A rover's wheel has sixteen thin cleats standing on edge, held only at the hub's outer end. This part ties their free ends together and keeps the wheel from cutting deep into sand.

- The cleats are 3 mm thick and evenly spaced. Their inner edges lie at radius 68 mm from x = 72 to 102 mm, measured along the axle from the rover's middle. Beyond 102 they curve inward.
- Each cleat has a tab 12 mm long that reaches 1.5 mm inward, centred at x = 86. Epoxy beds the tab in this part.
- Tabs must be held along the axle and round the wheel.
- In a drop, one cleat takes about 850 N, which must spread to its neighbours.
- Light, and safe to touch.
- Four a year.

A closed hoop under the cleats does both jobs: it spreads the blow, and it gives the sand a floor 32 mm wide to bear on.

I cut a slotted strip by laser from 1.5 mm sheet, roll it to 136 mm outside diameter and weld it. 5052-H32 suits this because it rolls cold and welds well, which the stronger 7075 does not. The weld lies between two slots, where the strip is whole.

Each slot is 12.4 × 3.4 mm, 0.4 mm larger than the tab both ways. It is closed on all sides, with 9.8 mm of metal left at either end, so a cleat can't slip out along the axle. The epoxy fills the play. It also makes the neighbours take their share of a blow, since a cleat driven inward pushes the hoop away from them. The thickness equals the tab's reach, and the inside stays flush. Tumbling takes off the sharp edges.

Beside the slot of the cleat that lands, I expect the band to yield slightly in the worst drop. I accept that, subject to a test.

The part in CadQuery (millimetres):

```python
"""Rim band. z runs outward along the axle; z = 0 is the inboard edge, at x = 70 from the rover's middle."""

import cadquery as cq

BLADES = 16
BLADE_T = 3
TAB_L, TAB_PLAY = 12, 0.4  # each blade's tab stands in a closed slot of the rim band, and keeps it from walking off
BAND_R = 68
BAND_T = 1.5
BAND_W = 32

slots = (
    cq.Workplane("XY")
    .workplane(offset=(BAND_W - TAB_L - TAB_PLAY) / 2)
    .polarArray(BAND_R, 0, 360, BLADES)
    .rect(4 * BAND_T, BLADE_T + TAB_PLAY)
    .extrude(TAB_L + TAB_PLAY)
)
band = cq.Workplane("XY").circle(BAND_R).circle(BAND_R - BAND_T).extrude(BAND_W).cut(slots)

result = band
```
